Loose leads lie round the brake at the back of a robot's motor. If one touched the spinning parts, it would be cut. This guard keeps them apart.

Heights are from the plate that it stands on; radii are from the shaft's axis.
- A star of 25 mm radius spins between 1.5 and 3.5 mm. Above it, a magnet ring of 18 mm radius spins from 12.6 to 16.1 mm, and another part of that radius from 17.1 mm. All run at up to 3,000 rpm or stand close to what does.
- A solenoid 19 mm wide stands over the star's edge at 105°. Its body reaches from 19 to 35 mm radius and begins 4.5 mm up. Two legs carry it, at 26 to 31 mm radius, with 16.6 mm open between them.
- A sensor block 18 mm wide stands at 255°. Below 12.6 mm it begins at 27.4 mm radius; above that it reaches in to 18.5 mm.
- The plate has M2.5 threads at 30 mm radius, at 35 and 165°.
- Up to 100 °C near the solenoid.
- It is fitted from above, before solenoid and sensor. 3,000 a year, from a mould without slides.

The guard follows what spins: a low hood over the star, then a narrower neck round the magnet ring. With a 1 mm wall, the hood is 27 mm in radius at the plate and passes just inside the sensor block. It clears the star by 0.8 mm at the side and 1 mm above. The neck stands 1 mm off the ring and ends level with its top, 1 mm below the next part.

Solenoid and sensor need two windows, 0.6 mm wider on each side than the parts that stand in them. Both windows run out through the top edge, and all walls lean by 3° or less in one direction. So the mould opens straight along the axis, with no slides.

The solenoid does not close a window that runs down to the plate. Under its body, between the legs, a gap 16.6 mm wide and 4.5 mm high would stay open, and a thin lead that slipped in there would meet the star 10 mm further in. So the solenoid's window begins 4.1 mm up. That leaves 0.4 mm under the body, too little for a lead. Below the window the hood's wall runs on, 0.3 mm inside the legs. Between the legs the solenoid works the brake pin, 27 mm from the axis, in a sleeve with a lip of 6.5 mm radius. There the wall swings out round the pin in a bay of 6.9 mm inner radius, 0.4 mm clear of the lip and of each leg.

Thin walls near a warm coil call for a stiff, heat-resistant plastic, so I take PA6 with 30% glass. Two ears, 1.5 mm thick, take the screws at 35 and 165°.

The model, in build123d:

```python
"""Large brake guard. Keeps the leads from all that turns with the brake. The solenoid and the encoder reader stand in its two windows, and the brake pin in a bay of its wall.
Z counts from the joint module's origin: the plate under the guard is at Z = 31"""

import functools
import math
from collections import namedtuple
from build123d import *

SHOULDER_OFFSET = 140.5
WRIST_OFFSET = 102.5
BREAK = 0.3  # broken edge
PITCH = {2: 0.4, 2.5: 0.45, 3: 0.5, 4: 0.7, 6: 1, 8: 1}  # M8 is a fine thread
UNIT_SCREW = 2.5
SOLENOID_FOOT = 1.5
HUB_COLLAR = 3.6
STAR = 2
BRAKE_GAP = 0.8
STAR_ROOM = 1
SLEEVE_LIP = 0.7
GUARD_WALL, GUARD_DRAFT, GUARD_GAP, GUARD_EAR, GUARD_ANGLES = 1, 3, 0.6, 5, [35, 165]
GUARD_BAY_R = 6.9  # inside of the bay round the brake pin's sleeve; its wall stands between the solenoid's legs
SOLENOID_GAP = 0.4  # from the wall below the window up to the solenoid's body: too little for a lead


class Module:
    """Sizes of a joint module. Z is its axis, from the output to the cap; X is the axis of its branch."""

    def __init__(self, **sizes):
        # only the sizes that the guard uses
        self.star_r, self.encoder_r, self.solenoid = sizes["star_r"], sizes["encoder_r"], sizes["solenoid"]
        self.brake_angle, self.reader_angle = sizes["brake_angle"], sizes["reader_angle"]
        self.lead, self.lead_hole = sizes["lead"], sizes["lead_hole"]
        self.rear_z = sizes["seat"] - sizes["shield_spigot"]
        self.deck = sizes["seat"] + sizes["shield_h"]
        self.star_z = self.deck + SLEEVE_LIP + BRAKE_GAP
        self.spring_z = self.star_z + STAR + sizes["lining"][1]
        self.clip_z = self.spring_z + sizes["spring"][2]
        self.tail_z = self.clip_z + 2 * sizes["clip"][2] + 0.1
        self.encoder_z = self.tail_z + HUB_COLLAR
        self.absolute_z = self.encoder_z + sizes["steady"][2] + 0.5
        self.pin_r = self.star_r + sizes["pin"] / 4
        self.solenoid_z = self.star_z + STAR + STAR_ROOM
        self.guard_r = self.star_r + STAR_ROOM + GUARD_WALL


LARGE = Module(
    name="Large", offset=SHOULDER_OFFSET, r=60, neck_r=59, branch_r=58, rim=66, blend=6, slant=13, slant_z=49, top=84, cap_corner=5,
    swoosh=[(-62, 11), (-48, 14), (-22, 32), (4, 40), (34, 29), (62, 8)],  # the styling step, as heights above the neighbour's rim
    recess=5, flange_r=56, face_circle=100, face_screw=4, face_screw_length=16, keyhole=8.5, twist=9,
    spanner_gap=5, ring_seat=2, ring_r=56.8, ring_wall=1.1, band_wall=1.6, stretch=0.8, hub_r=45, web=8.5,
    gear=25, ratio=121, rated=130, peak=207, speed=150,
    gear_r=55, spline_r=42.5, cup_r=31, race_r=45, spline_h=10, outer_h=19.5, hat_h=3.5, hat_r=42.5, o_ring=(88, 1.5), spline_ring=(65, 1.5),
    gear_screw=4, gear_circle=102, gear_screws=12, gear_screw_length=35,
    output_circle=77, output_screws=16, output_screw_length=20,
    wave_screw=3, wave_circle=29, wave_screw_length=12, collar_r=19, shaft_bore=16,
    carrier_h=4, boss_r=25, boss_h=11, seal=(30, 40, 5), front_bearing=(25, 37, 7), rear_bearing=(20, 32, 7), bearings=(6805, 6804, 6702),
    stator_r=44, gap_r=27, core_z=-23.5, core_h=32, winding=8, rotor_bore=24, lead=(35.5, 180), lead_hole=10,
    seat=24, pilot_r=42.5, room_r=55, shield_spigot=5, shield_h=7, shield_circle=99, shield_angles=[68, 160, 200, 292], shield_screw_length=10,
    star_r=25, star_root=17, star_point=(8, 4), lining=(34, 1), flats=18.4, spring=(20.4, 26, 2), spacer_r=14, clip=(19, 25, 1.2),
    solenoid=(16, 19, 22), plunger=(2.5, 6), pin=8, pin_bore=5.5, sleeve=11, pin_spring=(0.4, 5, 10, 21), brake_angle=105,
    encoder_r=18, encoder_h=4, tail=18, reader_r=33, reader_angle=255, reader_screw_length=25,
    tube=(13, 15), tube_seal=(15, 21, 3), steady=(15, 21, 4), disc_r=18, hub_boss_r=10, hub_circle=28,
    board_z=61, board_r=53, board_hole=9, bundle=5.1, flat=44, post_circle=96, post_angles=[45, 135, 225, 315], cap_post=16,
    window=(22, 38), pocket_rings=[(16, 38), (41, 53)], pocket_depth=30, cap_wall=3,
    sockets={"J1": (22, 10), "J2": (0, -39), "J3": (29, -10), "J4": (0, 20), "J5": (-42.5, -11.5), "J6": (14, 31), "J7": (13, -33), "J8": (25, -23)},
    shaft_tails=(38, 33), branch_tails=(45, 55),  # of the supply pair and the bus pair
)
SMALL = Module(
    name="Small", offset=WRIST_OFFSET, r=38.5, neck_r=37.7, branch_r=37.3, rim=47, blend=6, slant=14, slant_z=32, top=56.5, cap_corner=3,
    swoosh=[(-40, 9.5), (-31, 11.5), (-14, 23.5), (2, 28.5), (22, 21.5), (40, 8.5)],
    recess=4, flange_r=35.5, face_circle=61, face_screw=3, face_screw_length=12, keyhole=6.8, twist=11,
    spanner_gap=4, ring_seat=2, ring_r=36, ring_wall=1, band_wall=1.3, stretch=0.65, hub_r=26.5, web=6.5,
    gear=14, ratio=101, rated=13, peak=34, speed=180,
    gear_r=35, spline_r=25, cup_r=18, race_r=27, spline_h=6, outer_h=13.5, hat_h=2.5, hat_r=26.5, o_ring=(56, 1), spline_ring=(37.5, 0.8),
    gear_screw=3, gear_circle=64, gear_screws=8, gear_screw_length=25,
    output_circle=44, output_screws=8, output_screw_length=16,
    wave_screw=2, wave_circle=20, wave_screw_length=8, collar_r=12.5, shaft_bore=11,
    carrier_h=3, boss_r=16.5, boss_h=7.5, seal=(22, 28, 4), front_bearing=(17, 26, 5), rear_bearing=(15, 24, 5), bearings=(6803, 6802, 6700),
    stator_r=25, gap_r=15, core_z=-19.5, core_h=19, winding=5, rotor_bore=17, lead=(20, 200), lead_hole=6,
    seat=9, pilot_r=24, room_r=34.5, shield_spigot=3, shield_h=6, shield_circle=58, shield_angles=[40, 155, 205, 320], shield_screw_length=8,
    star_r=16, star_root=11.5, star_point=(5, 2.5), lining=(22, 0.8), flats=13.4, spring=(15.4, 20, 0.8), spacer_r=10, clip=(14.3, 19, 1),
    solenoid=(10, 14, 16), plunger=(1.5, 4.5), pin=6, pin_bore=4.2, sleeve=8, pin_spring=(0.3, 3.8, 8, 14.5), brake_angle=112,
    encoder_r=11.5, encoder_h=3, tail=13, reader_r=20, reader_angle=245, reader_screw_length=20,
    tube=(8, 10), tube_seal=(10, 14, 3), steady=(10, 15, 4), disc_r=13.5, hub_boss_r=7, hub_circle=19,
    board_z=38, board_r=33.5, board_hole=8, bundle=3.3, flat=27, post_circle=57, post_angles=[60, 180, 300], cap_post=10,
    window=(16, 24), pocket_rings=[(12, 22), (25, 33)], pocket_depth=12, cap_wall=2,
    sockets={"J1": (11, 6), "J2": (-1, -26.5), "J3": (18, -5.5), "J4": (2, 13), "J5": (-20.8, 0), "J6": (9, 17), "J7": (8, -19), "J8": (18, -14)},  # a layout of its own
    shaft_tails=(24, 26), branch_tails=(27, 40), bare_tail=28,
)
READER_WIDTH = 18
Holes = namedtuple("Holes", "plane spots d depth thread sink cone ream", defaults=(0, None, 0, False))


def polar(r, angle):
    return r * math.cos(math.radians(angle)), r * math.sin(math.radians(angle))


def tan(angle):
    return math.tan(math.radians(angle))


def circle(d, angles):
    """Places on a bolt circle: at the given angles, or so many evenly spaced astride the X axis."""
    if isinstance(angles, int):
        angles = [(k + 0.5) * 360 / angles for k in range(angles)]
    return [polar(d / 2, a) for a in angles]


def above(z):
    return Plane.XY.offset(z)


def chamfered(corners):
    """The outline through (r, z) corners; a third number chamfers its corner."""
    points = []
    for before, here, after in zip(corners[-1:] + corners[:-1], corners, corners[1:] + corners[:1]):
        for other in (before, after) if len(here) > 2 else (here,):
            share = here[2] / math.dist(here[:2], other[:2]) if len(here) > 2 else 0
            points.append((here[0] + (other[0] - here[0]) * share, here[1] + (other[1] - here[1]) * share))
    return points


def half_section(corners):
    with BuildSketch(Plane.XZ) as sketch:
        with BuildLine():
            Polyline(*chamfered(corners), close=True)
        make_face()
    return sketch.sketch


def drill(*sets):
    """Cuts sets of holes into the part that is being built."""
    for h in sets:
        core = (h.d - PITCH[h.d] if h.thread else h.d) / 2
        wall = [(h.d / 2, 0)]
        if h.sink:
            wall = [(h.sink[0] / 2, 0), (h.sink[0] / 2, -h.sink[1]), (h.d / 2, -h.sink[1])]
        if h.cone:
            wall = [(h.cone / 2, 0), (h.d / 2, (h.d - h.cone) / 2)]
        wall += [(h.d / 2, -h.thread), (core, -h.thread), (core, -h.depth)] if 0 < h.thread < h.depth else [(h.d / 2, -h.depth)]
        cutter = Solid.revolve(half_section([(0, 0), *wall, (0, -h.depth)]).face(), 360, Axis.Z)
        with Locations(*seats(h)):
            add(cutter, mode=Mode.SUBTRACT)


def seats(h, lift=0):
    """A location at each hole of a set, with Z pointing out of it."""
    return [h.plane.location * Pos(u, v, lift) for u, v in h.spots]


def guard_threads(j):
    depth = j.deck - j.rear_z
    return Holes(above(j.deck), circle(2 * j.guard_r + GUARD_EAR + 1, GUARD_ANGLES), UNIT_SCREW, depth, depth)


def guard_outline(j, wall=0):
    """The guard's outside or, with a wall, the room in it: a hood over the star, and a neck round circlip and encoder hub."""
    lean, roof, top = tan(GUARD_DRAFT), j.solenoid_z + GUARD_WALL - wall, j.absolute_z - 1
    skirt, neck = j.guard_r - wall, j.encoder_r + STAR_ROOM + GUARD_WALL - wall
    return half_section([(0, j.deck), (skirt, j.deck), (skirt - (roof - j.deck) * lean, roof, 0.8 - wall / 2), (neck + (top - roof) * lean, roof, BREAK + wall / 2), (neck, top), (0, top)])


@functools.cache
def guard_room(j):
    """The room in the guard. Only the small guard has the notch, to clear a bush in its plate."""
    with BuildPart() as part:
        revolve(guard_outline(j, GUARD_WALL))
        if j is SMALL:
            with BuildSketch(above(j.deck)):
                with Locations(polar(*j.lead)):
                    Circle(j.lead_hole / 2 + 1 + BREAK)
            extrude(amount=1 + BREAK, taper=GUARD_DRAFT)
    return part.part


j = LARGE

with BuildPart() as part:
    revolve(guard_outline(j))
    with BuildSketch(above(j.deck)):
        for angle, spot in zip(GUARD_ANGLES, guard_threads(j).spots):
            SlotCenterPoint(polar(j.star_r, angle), spot, GUARD_EAR + 0.5)
    extrude(amount=SOLENOID_FOOT, taper=GUARD_DRAFT)
    with BuildSketch(above(j.deck)):  # the bay's outside; the solenoid's window trims its top
        with Locations(polar(j.pin_r, j.brake_angle)):
            Circle(GUARD_BAY_R + GUARD_WALL)
    extrude(amount=j.solenoid_z - j.deck, taper=GUARD_DRAFT)
    add(guard_room(j), mode=Mode.SUBTRACT)
    for angle, width, z in ((j.brake_angle, j.solenoid[1], j.solenoid_z - SOLENOID_GAP), (j.reader_angle, READER_WIDTH, j.encoder_z - GUARD_GAP)):
        with BuildSketch(above(z)):
            with PolarLocations(j.guard_r, 1, angle):
                Rectangle(1.5 * j.guard_r, width + 2 * GUARD_GAP)
        extrude(amount=j.absolute_z - z, taper=-1, mode=Mode.SUBTRACT)
    with BuildSketch(above(j.deck)):  # the room in the bay
        with Locations(polar(j.pin_r, j.brake_angle)):
            Circle(GUARD_BAY_R)
    extrude(amount=j.solenoid_z - j.deck, taper=GUARD_DRAFT, mode=Mode.SUBTRACT)
    drill(Holes(above(j.deck + SOLENOID_FOOT), guard_threads(j).spots, UNIT_SCREW + 0.2, SOLENOID_FOOT))

result = part.part
```
